- Body of a spring balancer on a robot's shoulder. It houses the compression springs and hangs between two ears, swinging about 21° each way.
- Datum: swing axis; "front" is the side where the rod pulls out.
- Ears: 314 mm apart inside. Pins in them carry two spherical bearings, 62 mm outside and 22 wide, whose outer rings have their outer faces 306 apart.
- Front cap: joint face 322 mm ahead of the axis, spigot 245.8 × 4 mm, twelve M8 screws on a 270 circle. The springs push on it.
- Springs: 238 mm outside. Their piston, 236 across, comes to 182 mm behind the axis, and its screw head, 30 across, to 202.
- Rear cover: a 190 mm disc at 208 mm, four M10 screws on a 164 circle.
- Load: 30 kN along the rod, shared by both bearings.
- It works in a factory hall, and dirt has to stay off the springs. Yearly need: 300.

A closed drum with two side bosses and a front flange suits one sand casting in ductile iron, poured lying down round a single core. A welded tube would need its bosses bored after welding anyway.

The bore is 246 mm, 4 mm clear of the outer spring; only a short lip behind the cap's spigot is narrower, at 241 mm. With 12 mm of wall, 30 kN gives only 3 MPa, so strength is no issue. The front flange is 294 mm across and 28 thick, enough for M8 threads 21 deep.

Each boss tapers to about 90 mm at its face and leaves 14 mm round the bearing's seat. Behind the seat a 54 mm relief frees the inner ring, which stands proud of the outer one, and stops 4 mm short of the bore, so the can stays closed.

At the rear the wall has a 110 mm window. The piston's screw head dips into it with the springs at their longest, which keeps the can short. The ends are milled upright, the bearing seats in V-blocks.

The model, in CadQuery:

```python
"""Balancer can. The origin is where the swing axis crosses the can's centre line; z points to the rear, so the front is at the bottom."""

import math
import cadquery as cq

PITCH = {8: 1.25, 10: 1.5}  # ISO 261

SEAT_FIT = 0.04
BEARINGS = {"GE40": (40, 62, 22)}  # ISO 12240: bore, outside, width
BALL_PROUD = 3  # the inner ring of a GE40 is 28 wide
LEAD = 0.8
CAN_RADIUS, CAN_BORE, CAN_FLANGE, CAN_MOUTH, CAN_REAR, CAN_BOSS, CAN_WINDOW = 135, 123, 147, -322, 208, 153, 55
CAN_OUTSIDE = [(0, CAN_MOUTH), (CAN_FLANGE, CAN_MOUTH), (CAN_FLANGE, -294, 8), (CAN_RADIUS, -270, 20), (CAN_RADIUS, CAN_REAR - 6, 26), (100, CAN_REAR - 4), (97, CAN_REAR),
               (67, CAN_REAR), (63, CAN_REAR - 8), (0, CAN_REAR - 8)]
CAN_ROOM = [(0, CAN_MOUTH), (120.5, CAN_MOUTH), (120.5, -310), (CAN_BORE, -300), (CAN_BORE, 188, 8), (CAN_WINDOW, 188), (CAN_WINDOW, CAN_REAR), (0, CAN_REAR)]
CAN_SEAT = [(0, CAN_MOUTH), (CAN_BORE + LEAD, CAN_MOUTH), (CAN_BORE, CAN_MOUTH + LEAD), (CAN_BORE, CAN_MOUTH + 6), (0, CAN_MOUTH + 6)]


def outline(corners):
    """A closed outline through corners (x, y) or (x, y, radius)."""
    points = [c[:2] for c in corners]
    sketch = cq.Sketch().polygon(points + points[:1])
    for x, y, *radius in corners:
        if radius:
            sketch = sketch.reset().vertices(cq.selectors.NearestToPointSelector((x, y, 0))).fillet(radius[0])
    return sketch.reset()


def spun(section, on="XZ"):
    """A section (radius, height) revolved about the upright axis of a plane."""
    return cq.Workplane(on).placeSketch(outline(section)).revolve(360, (0, 0, 0), (0, 1, 0))


def tapped(d, depth):
    """The form of a tapped hole, drilled two pitches deeper than its thread."""
    r = round(d - PITCH[d], 1) / 2
    bottom = -depth - 2 * PITCH[d]
    return spun([(0, 0), (d / 2, 0), (d / 2, -depth), (r, -depth), (r, bottom), (0, bottom - r / math.tan(math.radians(59)))]).val()


# the skin, with a boss for a bearing on each side
bosses = (
    cq.Workplane("XZ", origin=(0, 36 - CAN_BOSS, 0))
    .circle(96 / 2)
    .extrude(36, taper=5)
    .mirror("XZ", union=True)
)
can = (
    spun(CAN_OUTSIDE)
    .union(bosses)
    .edges()
    .filter(lambda e: 120 < abs(e.Center().y) < 137)
    .fillet(6)
)

# the room inside and the cap's seat
can = can.cut(spun(CAN_ROOM)).cut(spun(CAN_SEAT))

# the bearing seats, with room for the proud inner rings
r = (BEARINGS["GE40"][1] - SEAT_FIT) / 2
shoulder = CAN_BOSS - BEARINGS["GE40"][2]
floor = shoulder - BALL_PROUD - 1
bearing_seat = spun(
    [(0, floor), (54 / 2, floor), (54 / 2, shoulder), (r, shoulder), (r, CAN_BOSS - LEAD), (r + LEAD, CAN_BOSS), (0, CAN_BOSS)],
    "XY",
)
can = can.cut(bearing_seat).cut(bearing_seat.mirror("XZ"))

# the taps for the cap and the rear cover
cap_tap = tapped(8, 21)
cap_taps = (
    cq.Workplane(cq.Plane((0, 0, CAN_MOUTH), (1, 0, 0), (0, 0, -1)))
    .polarArray(270 / 2, 15, 360, 12)
    .eachpoint(lambda loc: cap_tap.moved(loc), True)
)
cover_tap = tapped(10, 20)
cover_taps = (
    cq.Workplane("XY", origin=(0, 0, CAN_REAR))
    .polarArray(82, 0, 360, 4)
    .eachpoint(lambda loc: cover_tap.moved(loc), True)
)

result = can.cut(cap_taps).cut(cover_taps)
```
